The welding wire travels on the robot's turning waist, and this part carries it. Spool and hub weigh 16.7 kg when full.

Datum is the column axis at floor level; the robot looks forward.

- Waist: a flat iron pad facing left, 168 mm from the axis, from 30 mm ahead of it to 122 mm behind, and 169 to 270 mm up. It can be tapped.
- Hub: its axis points left, 254 mm behind and 346 mm up. It has three M6 threads on a 64 mm circle.
- Spool: 300 mm across and 100 mm wide; its inner flange is 26 mm outside the pad's face.
- Wire hose: an M12 bulkhead coupling, insulated because the wire is live in welding, pointing up, 331 mm behind, 246 mm left, seated 548 mm up.

The waist starts and stops hard all day. 1,500 a year.

Hub and hose coupling need faces at right angles, so one plate with one bend serves both. A sloping arm, about 93 mm wide, rises backward from the pad to the hub. Its head folds outward over the spool with an 8 mm radius, and a 12.4 mm hole there holds the coupling. The underside of the fold is 46 mm above the spool.

The spool hangs about 73 mm outside the plate: 164 N × 73 mm = 12 N m. Over a 93 × 6 mm section that is 21 MPa at rest. A hard stop, taken as 1 g square to the plate, adds 164 N × 145 mm = 24 N m at the arm's root, or 43 MPa. Together that is 64 MPa against a yield of 235 MPa, so plain S235 is strong enough, and the 6 mm is there to keep the spool from swaying when the waist stops.

Four M8 screws, 101 × 62 mm apart, use most of the pad, because the weight pulls 200 mm behind their middle. Three 6.6 mm holes take the hub. The bracket is laser-cut, bent and powder coated, with no welding.

The part in CadQuery (millimetres):

```python
"""Spool bracket."""

import cadquery as cq

SPOOL_PAD = (-30, 128, -168)  # front, rear, face
SPOOL_SCREWS = [(x, z) for x in (3, 104) for z in (188, 250)]
SPOOL_AT = (254, 346)
SPOOL_PLATE = 6
GUIDE = (331, -246, 548)


def rounded(plane, origin, corners):
    """A plate whose outline is a polygon with rounded corners (u, v, radius)."""
    plate = cq.Workplane(plane, origin=origin).polyline([(u, v) for u, v, r in corners]).close().extrude(SPOOL_PLATE)
    for u, v, r in corners:
        if r:
            middle = plate.plane.toWorldCoords((u, v, SPOOL_PLATE / 2)).toTuple()
            plate = plate.edges(cq.selectors.NearestToPointSelector(middle)).fillet(r)
    return plate


SPOOL_BEND, SPOOL_HEAD = 8, (272, 362)
SPOOL_FACE = SPOOL_PAD[2] - SPOOL_PLATE
SPOOL_KNEE = GUIDE[2] - SPOOL_PLATE - SPOOL_BEND
SPOOL_ARM = [(SPOOL_HEAD[0], 450, 60), (124, 272, 50), (-14, 272, 6), (-26, 260, 6), (-26, 180, 6), (-14, 168, 6), (150, 168, 60), (SPOOL_HEAD[1], 372, 90)]
SPOOL_BEAK = [(SPOOL_HEAD[0], -205, 20), (GUIDE[0] - 22, -280, 22), (SPOOL_HEAD[1], -280, 26)]

left, right = SPOOL_HEAD

# Upright arm with the pad and hub screw holes
arm = (
    rounded("XZ", (0, SPOOL_PAD[2], 0), [(left, SPOOL_KNEE, 0), *SPOOL_ARM, (right, SPOOL_KNEE, 0)])
    .pushPoints(SPOOL_SCREWS)
    .circle(9 / 2)
    .cutBlind(SPOOL_PLATE)
    .center(*SPOOL_AT)
    .polarArray(64 / 2, 90, 360, 3)
    .circle(6.6 / 2)
    .cutBlind(SPOOL_PLATE)
)

# Right-angle bend between arm and beak
bend_at = (left, SPOOL_FACE - SPOOL_BEND, SPOOL_KNEE)
bend_outer = SPOOL_BEND + SPOOL_PLATE
bend = (
    cq.Workplane("YZ", origin=bend_at)
    .circle(bend_outer)
    .circle(SPOOL_BEND)
    .extrude(right - left)
    .intersect(cq.Workplane("XY", origin=bend_at).box(right - left, bend_outer, bend_outer, centered=False))
)

# Level beak with the guide hole
beak = (
    rounded(
        "XY",
        (0, 0, GUIDE[2] - SPOOL_PLATE),
        [(left, SPOOL_FACE - SPOOL_BEND, 0), *SPOOL_BEAK, (right, SPOOL_FACE - SPOOL_BEND, 0)],
    )
    .pushPoints([GUIDE[:2]])
    .circle(12.4 / 2)
    .cutBlind(SPOOL_PLATE)
)

result = arm.union(bend).union(beak)
```
